Fine chips on the rail would ruin a linear guide's ball tracks, so a wiper at each end of the carriage must clean every face it passes. The rail is 28 mm wide and 25 mm high, with ball grooves of 3.2 mm radius centred 14.5 mm from its middle and 19 mm above the bed; at each root a slot 2.2 mm high reaches in to 8.8 mm. Its top edges are bevelled by 1 mm, and from 5 to 12 mm up its sides are cut back by 0.7 mm. Bolt holes 14 mm wide open in its top every 80 mm. The wiper is bonded to a 0.8 mm steel plate that stands 1.1 mm off the rail and lies on a cap 60 mm wide, from 7.5 to 38.5 mm up. On the bare plate must bear two 5.7 mm screw heads, 25 mm out and 30 mm up, and a nipple with an 8 mm hexagon at the middle, 33 mm up. Square 1.5 mm wire ends stand 2 mm out of the cap at the groove centres. Grease, coolant mist and -10 to 70 °C act on it. The carriage must still move by hand. 100,000 a year.

Nitrile rubber stands grease and coolant and bends easily. It is pressed and cured onto the primed plate, which keeps it from shrinking.

The body is 2 mm thick and covers the plate's outer edge with a rim of 0.5 mm. The opening for the nipple reaches 37.7 mm up; with a rim of 1 mm the plate would end at 37.5 mm, and 2.7 mm of its edge would lie bare there. The plate's designer is therefore asked to set its outline only 0.5 mm inside the cap's, which puts its top edge at 38 mm, and its bed in the rubber is drawn to suit. Round the rail the body runs into a lip that leans outward, so that it scrapes dirt away from the carriage. The lip's tip is 3 mm from the cap, about 0.35 mm thick and 0.2 mm tight on top, sides and grooves. A thin tip with little squeeze keeps the push low; the drag is still to be tested. Over an open bolt hole in the rail the lip wipes nothing, and chips that lie in the hole get past it. The rail's designer is therefore asked to supply a 14 mm press-in plastic cap for each hole, 3 mm thick: the hole is 12 mm deep, and the M8 screw's head leaves 4 mm of that free. Once the rail is bolted down, and before the carriage runs, each cap must be pressed in flush with the rail's top.

A lip that pressed into the narrow slots would add drag for little gain. Tabs 0.8 mm thick fill them instead, with 0.05 mm of clearance.

Openings of 6.2 mm for the screw heads and 9.4 mm for the nipple, whose hexagon is 9.2 mm over its corners, leave the plate bare. Snug square holes close round the wire ends.

The part in build123d (millimetres):

```python
"""End seal."""

from build123d import *

SIDES = (1, -1)
RAIL_W, RAIL_H = 28, 25
RAIL_EDGE, FOOT_EDGE = 1, 1.2  # the foot clears a corner of R1 at the bed's shoulder
WAIST_Z0, WAIST_Z1, WAIST_DEEP = 5, 12, 0.7
SLOT_W, SLOT_Y = 2.2, 8.8  # the wire that keeps the balls in the carriage runs free in this slot
BALL_D = 6.35
RUN_GAP = 1  # between rail and carriage body
BALL_Y, BALL_Z = (RAIL_W + RUN_GAP) / 2, 19
ROWS = [(side * BALL_Y, BALL_Z) for side in SIDES]
TURN_R = 5.5
TURN_Y = BALL_Y + TURN_R
CORNER_R = 0.5
CAP_W = 60
CAP_Z0 = 7.5
CAP_Z1 = 38.5
CAP_TOP_EDGE = 2
CAP_LOW_EDGE = 1
SCREW_Y, SCREW_TOP_Z, SCREW_LOW_Z = 25, 30, 12.5
SCREWS = [(side * SCREW_Y, z) for z in (SCREW_TOP_Z, SCREW_LOW_Z) for side in SIDES]
UPPER = SCREWS[:2]
PORT_Z = 33
WIRE_T = 1.5
SEAL_T, LIP_X, SQUEEZE = 2, 3, 0.2
PLATE_T = 0.8
PLATE_RIM = 0.5  # keeps the plate's top edge above the nipple's opening
PLATE_GAP = 1.1
PLATE_CORNER = 0.8
LIP_INSIDE, LIP_OUTSIDE = ((PLATE_T, 0.9), (LIP_X, -SQUEEZE)), ((SEAL_T, 1.6), (LIP_X, 0.15))
TAB_T, TAB_PLAY = 0.8, 0.05  # a tab of the lip fills the rail's slot
HEAD_ROOM, NIPPLE_ROOM = 6.2, 9.4
UP = (Align.CENTER, Align.MIN)


def rail_outline(stock=0):
    """The rail's section without its grooves; stock stands on the faces that are ground."""
    side, waist = RAIL_W / 2 + stock, RAIL_W / 2 - WAIST_DEEP
    foot_edge, top_edge, step = FOOT_EDGE + 2 * stock, RAIL_EDGE + 2 * stock, WAIST_DEEP + stock
    foot, top = -stock, RAIL_H + stock
    half = [(side - foot_edge, foot), (side, foot + foot_edge), (side, WAIST_Z0 - stock), (waist, WAIST_Z0 - stock + step),
            (waist, WAIST_Z1 + stock - step), (side, WAIST_Z1 + stock), (side, top - top_edge), (side - top_edge, top)]
    with BuildSketch() as outline:
        Polygon(*half, *[(-y, z) for y, z in reversed(half)], align=None)
    return outline.sketch


def wire_slots(play=0):
    with BuildSketch() as slots:
        with Locations(*ROWS):
            RectangleRounded(2 * (BALL_Y - SLOT_Y - play), SLOT_W - 2 * play, CORNER_R)
    return slots.sketch


def end_outline():
    """Outside of end cap and end seal."""
    with BuildSketch() as outline:
        with Locations((0, CAP_Z0)):
            Rectangle(CAP_W, CAP_Z1 - CAP_Z0, align=UP)
        chamfer(outline.vertices().group_by(Axis.Y)[-1], CAP_TOP_EDGE)
        chamfer(outline.vertices().group_by(Axis.Y)[0], CAP_LOW_EDGE)
    return outline.sketch


def rail_opening(gap):
    """Room for the rail, with a nose left in each raceway."""
    with BuildSketch() as opening:
        Rectangle(RAIL_W + 2 * gap, RAIL_H + gap, align=UP)
        fillet(opening.vertices().group_by(Axis.Y)[-1], RAIL_EDGE + gap)
        with Locations((0, BALL_Z)), GridLocations(2 * TURN_Y, 0, 2, 1):
            SlotCenterToCenter(2 * TURN_R, BALL_D - 2 * gap, mode=Mode.SUBTRACT)
    return opening.sketch


def plate_outline():
    with BuildSketch() as outline:
        add(end_outline())
        offset(amount=-PLATE_RIM, kind=Kind.INTERSECTION)
        add(rail_opening(PLATE_GAP), mode=Mode.SUBTRACT)
        fillet(outline.vertices().group_by(Axis.Y)[0], PLATE_CORNER)
    return outline.sketch


def lip_funnel(root, tip):
    """The room inside one face of the lip: the rail's outline and grooves, closing in from root to tip."""
    (x0, gap0), (x1, gap1) = root, tip
    with BuildPart() as funnel:
        for x, gap in (root, tip):
            with BuildSketch(Plane.YZ.offset(x)):
                offset(rail_outline(), gap, kind=Kind.INTERSECTION)
        loft(ruled=True)
        with Locations(Plane.YZ.offset((x0 + x1) / 2)), Locations(*ROWS):
            Cone(BALL_D / 2 - gap0, BALL_D / 2 - gap1, x1 - x0, mode=Mode.SUBTRACT)
    return funnel.part


def seal_hollow():
    """All that is sunk into the seal's back: the room inside the lip, the plate's bed, and snug holes for the wires' tails."""
    with BuildPart() as hollow:
        add(lip_funnel(*LIP_INSIDE))
        with BuildSketch(Plane.YZ.offset(LIP_X)):  # the tabs stay
            add(wire_slots(TAB_PLAY))
        extrude(amount=-TAB_T, mode=Mode.SUBTRACT)
        with BuildSketch(Plane.YZ):
            add([plate_outline(), rail_opening(PLATE_GAP)])
        extrude(amount=PLATE_T)
        with BuildSketch(Plane.YZ), Locations(*ROWS):
            Rectangle(WIRE_T, WIRE_T)
        extrude(amount=SEAL_T)
    return hollow.part


with BuildPart() as seal:
    add(lip_funnel(*LIP_OUTSIDE))
    split(bisect_by=Plane.XY.offset(CAP_Z0))
    with BuildSketch(Plane.YZ):
        add(end_outline())
        with Locations(*UPPER):
            Circle(HEAD_ROOM / 2, mode=Mode.SUBTRACT)
        with Locations((0, PORT_Z)):
            Circle(NIPPLE_ROOM / 2, mode=Mode.SUBTRACT)
    extrude(amount=SEAL_T)
    add(seal_hollow(), mode=Mode.SUBTRACT)

result = seal.part
```
